We need 1,500 upper housings a year for a benchtop thermal cycler with mains electronics inside. In mm: x from the centre plane, y rearward, z above the bench.

- Chassis, top z 153: 3.5 mm screws from below at (±58, -36/130).
- Display, 165 x 100, active 154 x 86: face centred at y -119, z 174, 29 degrees from level; glass 5 deeper.
- Sample tray, 142 x 100 at y 46, flush with z 169; its sponge presses up at z 166.
- Hinge block, 113 long, on z 167 from y 140; its leg and cable pass down.
- Latch lip, 46 wide, z 187 to 189, reaching back to y -50.5.
- Latch paddle on the lid, 78 wide: when lifted, its front edge dips to y -61.5, z 201.
- Rear panel, 159 wide at the foot, 156 at the top, 149 high, at y 157.
- Base joint: z 13.5 at the sides, 112 at the nose.
- Lid joint: through y -62.5, z 205.5, 24.5 degrees from upright.

Spills must not get in. Moulds this long must be straight-pull.

Spills decide the top. A single moulding has no seams to seal, so deck, rims and kerb are one piece with 3 mm walls. PC-ABS V0 is flame retardant, which mains electronics inside call for.

The deck lies at z 169 and rises to 172 at the sides. The latch window starts at z 175, 6 mm above the deck. Left open, it lets spills in from above: liquid that gets past the latch paddle runs down the raked wall and over the window's upper edge, at z 190, into the housing. With the lid open, liquid also falls straight in past the latch lip, which ends 0.7 mm short of the sill. The shell is lowered over the lip, so it can't close the window itself. The lip's designer is therefore asked for a filling of closed-cell silicone sponge, glued round the lip and 50 wide, so that it also fills the 1 mm at each side of the lip. On top it is 2 mm thick and runs from y -55 forward over the lip's bend, where the window's upper edge presses it by up to 1 mm. Below the lip it is a block down to z 170, whose foot reaches back to y -48.7, so that the inside of the sill presses it by 1 mm. Above the sill the block's rear face slopes with the wall and lies 1 mm inside it, so that it clears the latch hook and liquid runs out over the sill to the deck; a spill test, with the lid shut and open, has yet to prove it. A kerb up to z 171.5 runs round the front and sides of the hinge slot and cable hole, so liquid on the deck does not reach them.

The mould opens vertically without slides. The outer walls lean in by about 1 degree or more. The rear opening runs down to the lower edge, so the core can form it. The upper edge of the display window is flared until it is just past vertical, or it would lock in the tool.

Four cored bosses reach down to the chassis and take the screws. Four small pads, 5 mm under the display face, set the depth of the glass.

CAD program (build123d, mm):

```python
"""Shell."""

import math
from functools import cache
from build123d import *

WALL = 3
FORM = [  # height, half width, the same at the back, back, start of the cheek, corner of the nose (x, y), nose
    (5, 140, 136, 163, -55, 102, -189, -207),
    (60, 139, 134.5, 162, -55, 101, -187, -205),
    (112, 138, 132, 161, -55, 99, -183, -201),
    (167, 136, 128, 160, -52, 94, -172, -189),
    (215, 131, 122, 158, -46, 88, -158, -175)]
BACK_R, NOSE_R, EDGE_R = 43, 20, 6
TOP, SILL, RIM, KERB, DECK, LEDGE, FLOOR = 209, 175, 172, 171.5, 169, 167, 10
DECK_X, RIM_X = 100, 112  # the deck rises to a rim at each side
SLOPE, RAKE = 29, 24.5  # display face from level, lid seam from upright
SEAM_Y = -62.5
SEAM_Z = 205.5
SKIRT = [(-230, 112), (-172, 112), (-111, 127), (-64, FLOOR + 3.5), (200, FLOOR + 3.5)]  # lower edge of the shell
WINDOW = (155, 87)  # clears the 154.1 x 85.9 active area of a 7 inch panel
SCREEN = Plane((0, SEAM_Y, SEAM_Z), (1, 0, 0), Vector(0, 0, 1).rotate(Axis.X, SLOPE)) * Pos(0, -65)
PANEL_X, BACK = 78, 157  # rear opening
SHEET = 2
SHELL_SCREWS = [(s * 58, y) for y in (-36, 130) for s in (1, -1)]
GLASS = 5
DISPLAY_PADS = [(u, v) for u in (-60, 60) for v in (-50.5, 50.5)]
BLOCK_Y, BLOCK_TOP, BLOCK_H = 46, 170.5, 13
BLOCK_Z = BLOCK_TOP - BLOCK_H
PELTIER_H = 4
PAD_H = 2.5
PAD_Z = BLOCK_Z - PELTIER_H
SINK_TOP = PAD_Z - PAD_H
FRAME = (142, 100)
HINGE_X = 56.4
CABLE_Y = 147.5
CABLE_SLOT = (18, 11)
PADDLE_X = 39
HOOK_X = 21
CATCH_Z = 187
LIP_Y = -50.5
STANDING = (Align.CENTER, Align.CENTER, Align.MIN)
UP = (0, 0, 1)


def tan(angle):
    return math.tan(math.radians(angle))


def seam(z, back=0):
    """The point (y, z) of the raked seam between shell and lid."""
    return SEAM_Y + (SEAM_Z - z) * tan(RAKE) + back, z


def outline(points, radii=()):
    """A polygon with the corners (index, radius) rounded."""
    with BuildSketch() as s:
        with BuildLine():
            Polyline(*points, close=True)
        make_face()
        for i, r in radii:
            fillet(s.vertices().sort_by_distance(points[i])[0], r)
    return s.sketch


def across(points, radii=(), half=220):
    """A side view (y, z), drawn out to both sides."""
    with BuildPart() as p:
        with BuildSketch(Plane.YZ):
            add(outline(points, radii))
        extrude(amount=half, both=True)
    return p.part


def turned(points, radii=()):
    """A half section (r, z), revolved."""
    with BuildPart() as p:
        with BuildSketch(Plane.XZ):
            add(outline(points, radii))
        revolve(axis=Axis.Z)
    return p.part


def drafted(x, y, size, r, z0, z1, draft=1):
    """A rounded block of this size at z0 that narrows toward z1."""
    less = abs(z1 - z0) * tan(draft)
    with BuildPart() as p:
        for z, d in ((z0, 0), (z1, less)):
            with BuildSketch(Plane((x, y, z))):
                RectangleRounded(size[0] - 2 * d, size[1] - 2 * d, r)
        loft(ruled=True)
    return p.part


def boss(x, y, d, tip, root, pilot, floor):
    """A screw boss with its cored pilot hole."""
    flare = abs(root - tip) * tan(0.75)
    return Pos(x, y) * turned([(0, root), (d / 2 + flare, root), (d / 2, tip), (pilot / 2 + 0.07, tip), (pilot / 2 - 0.07, floor), (0, floor)])


def plan(z, half, rear_half, back, cheek, corner_x, corner_y, nose, inset=0):
    with BuildSketch() as s:
        with BuildLine():
            Polyline((-half, cheek), (-rear_half, back), (rear_half, back), (half, cheek))
            for side in (1, -1):
                TangentArc((side * half, cheek), (side * corner_x, corner_y), tangent=(side * (half - rear_half), cheek - back))
            ThreePointArc((corner_x, corner_y), (0, nose), (-corner_x, corner_y))
        make_face()
        fillet(s.vertices().group_by(Axis.Y)[0], NOSE_R)
        fillet(s.vertices().group_by(Axis.Y)[-1], BACK_R)
        if inset:
            offset(amount=-inset)
    return Pos(0, 0, z) * s.face()


def rim(part, faces):
    return [e for e in part.edges() if sum(e in f.edges() for f in faces) == 1]


@cache
def form(inset=0):
    """Shell and shut lid as one body; with an inset, the room inside."""
    face, top = SEAM_Z - inset * math.hypot(1, tan(SLOPE)), TOP - inset
    side = [(-220, 0), (-220, face - (220 + SEAM_Y) * tan(SLOPE)), (SEAM_Y + (top - face) / tan(SLOPE), top), (129 - inset * 0.2, top), (180 - inset * 0.2, top - 20), (180, 0)]
    with BuildPart() as p:
        loft([plan(*row, inset) for row in FORM])
        add(across(side, [(2, 25 - inset), (3, 120 - inset)]), mode=Mode.INTERSECT)
        fillet(rim(p.part, [f for f in p.faces() if f.normal_at().Z > 0.7]), EDGE_R - inset)
    return p.part


def under_skirt(gap=0):
    return across([(y - gap * (i in (2, 3)), z - gap) for i, (y, z) in enumerate(SKIRT)] + [(200, -60), (-230, -60)], [(1, 70), (2, 15)])


@cache
def shell_body(inset=0):
    with BuildPart() as deck:
        extrude(plan(LEDGE - inset - 1, *FORM[3][1:3], 150, *FORM[3][4:], WALL + 0.8 + inset), 1 + RIM - LEDGE, dir=UP, taper=3)
        add(drafted(0, 239 - inset, (400, 200), 1, RIM + 1, LEDGE - 6, 3), mode=Mode.SUBTRACT)
        for s in (1, -1):
            add(drafted(s * (220 - inset), 34, (200, 64 + 2 * inset), 4 + inset, RIM + 1, LEDGE - 6, 3), mode=Mode.SUBTRACT)
        flank = [(DECK_X, DECK - inset), (2 * RIM_X - DECK_X, 2 * RIM - DECK - inset)]
        add(Rot(0, 0, 90) * across(flank + [(-x, z) for x, z in flank[::-1]], [(0, 20), (3, 20)]), mode=Mode.SUBTRACT)
        if not inset:  # a kerb keeps spills from the hinge's slot and the cable's hole
            add(drafted(0, BACK, (2 * HINGE_X + 7, 40), 3, LEDGE - 1, KERB) - drafted(0, BACK + 2.5, (2 * HINGE_X + 2.2, 40), 0.7, KERB + 1, LEDGE - 2))
    back = -inset * math.hypot(1, tan(RAKE))
    lid = across([seam(230, back), seam(LEDGE - inset, back), (200, LEDGE - inset), (200, 230)], [(1, 3 + inset)])
    return form(inset) - (lid - deck.part)


def shell_open():
    """All that lies under the shell's edge, with the openings for the rear panel and, high above the deck, for the keeper's lip; the sponge asked for on the lip is to close the window."""
    return (under_skirt() + drafted(0, BACK + 20, (2 * PANEL_X + 5, 60), 1, 0, LEDGE - WALL - 0.3, 0.7)
            + drafted(0, LIP_Y - 4.2, (2 * HOOK_X + 7, 10.2), 1, LEDGE - 2, CATCH_Z + SHEET + 1))


def shell_ribs():
    """Bosses, and the pads against which the display's frame is set"""
    over_glass = SCREEN * Pos(0, 0, -GLASS) * make_slab(200, 140, WALL)
    pads = [drafted(x, y, (2.2, 4), 0.5, z + 6, z - 3) & over_glass for x, y, z in ((SCREEN * Pos(u, v, -GLASS)).position for u, v in DISPLAY_PADS)]
    return [drafted(0, SEAM_Y - 1.6, (88, 5.5), 1, SEAM_Z - 3, 196) - across([seam(220, -1), seam(190, -1), (0, 190), (0, 220)]), *pads,
            *(boss(x, y, 7.5, SINK_TOP + SHEET, DECK - 2, 2.8, DECK - WALL - 0.5) for x, y in SHELL_SCREWS)]


def shell_cuts():
    with BuildPart() as window:
        for depth, flare in ((1, 1.2), (-WALL - 0.3, 0)):
            with BuildSketch(Plane(SCREEN * Pos(0, flare * 0.8, depth))):
                RectangleRounded(WINDOW[0] + flare * 2, WINDOW[1] + flare * 3, 1)
        loft(ruled=True)
    return [window.part,
            drafted(0, BLOCK_Y, (FRAME[0] + 1, FRAME[1] + 1), 4, DECK + 1, DECK - 4),
            drafted(0, LIP_Y + 1.5, (2 * HOOK_X + 7, 5), 1, CATCH_Z + 8, SILL),
            drafted(0, SEAM_Y + 4.6, (2 * PADDLE_X + 2, 10), 1, SEAM_Z + 2, 198.5),
            drafted(0, CABLE_Y + 4, (CABLE_SLOT[0] + 2, CABLE_SLOT[1] + 9), 5, LEDGE + 1, LEDGE - 4),
            drafted(0, BACK + 2.4, (2 * HINGE_X + 1.5, 10), 1, LEDGE + 1, LEDGE - 4)]


def make_slab(*size):
    with BuildPart() as p:
        Box(*size, align=STANDING)
    return p.part


body = shell_body()
room = shell_body(WALL)
beyond = shell_open()
ribs = shell_ribs()
cuts = shell_cuts()

with BuildPart() as p:
    add(body)
    add(beyond, mode=Mode.SUBTRACT)
    add(room, mode=Mode.SUBTRACT)
    add(ribs)
    add(cuts, mode=Mode.SUBTRACT)

result = p.part
```
